Ten cross-members hold the two side plates of a tracked robot module parallel, 85.7 mm apart, and pass half of a 1,030 N shock between them; 600 modules a year take 6,000. Each end is held by a thread-forming 1/4-20 screw, 19 mm long, through a 3.2 mm aluminium plate with a 6.6 mm hole. Four of them lie under the plates' top flanges, where the bend's inside radius of 3.2 mm begins 6.55 mm from the cross-member's axis. The tightest place among the moving parts is indoors beside a turning pulley of 79.5 mm diameter, whose axis can come within 46.6 mm of the cross-member's own.

With 6,000 a year of one constant section, an extrusion is the natural start. I take 6063-T6, saw it and face both ends to 85.725 mm, since that length sets the gap between the plates.

The section is a 12.7 mm hexagon, which a spanner can hold while the screws form their threads. A 5.6 mm bore runs right through and suits the 1/4-20 screw at both ends; 16 mm of thread is left after the plate. A small countersink starts the screw.

Each flat has a flute, which saves metal and still leaves about 2 mm round the bore. Beside the pulley there is 6.9 mm from the centre to the teeth. A corner reaches 7.2 mm and would touch, but a flat stands at 6.35, so there the piece is fitted with a flat toward the pulley. The four under the top flanges are fitted with a flat on top: it stops 0.2 mm short of the bend, while a corner would ride up on the bend's radius and keep the end from seating flat.

CAD program (build123d, mm):

```python
"""Standoff."""

from math import cos, radians, sin, tan
from build123d import *

GAP = 85.725
STANDOFF_AF, STANDOFF_BORE, LEAD_IN = 12.7, 5.6, 0.5
FLUTE_W, FLUTE_VEE, FLUTE_R, FLUTE_EDGE_R, LOBE_TIP_R = 4.4, 2.3, 2, 0.8, 1


def polar(centre, radius, angle):
    return centre[0] + radius * cos(radians(angle)), centre[1] + radius * sin(radians(angle))


def rounded_polygon(corners):
    with BuildSketch() as face:
        Polygon(*[corner[:2] for corner in corners], align=None)
        for x, y, r in corners:
            if r:
                fillet(face.vertices().sort_by_distance((x, y, 0))[0], r)
    return face.sketch


def standoff_corners():
    """The extrusion's outline: (x, y, corner radius)."""
    flat = STANDOFF_AF / 2
    side = [(flat, -FLUTE_W / 2, FLUTE_EDGE_R), (flat - FLUTE_VEE, 0, FLUTE_R), (flat, FLUTE_W / 2, FLUTE_EDGE_R), (flat, flat * tan(radians(30)), LOBE_TIP_R)]
    return [(*polar(polar((0, 0), out, angle), along, angle + 90), r) for angle in range(30, 360, 60) for out, along, r in side]


section = rounded_polygon(standoff_corners())
with BuildPart() as part:
    extrude(section, amount=GAP / 2, both=True)
    Cylinder(STANDOFF_BORE / 2, GAP, mode=Mode.SUBTRACT)
    chamfer([e for e in part.edges().filter_by(GeomType.CIRCLE) if e.is_closed], LEAD_IN)

result = part.part
```
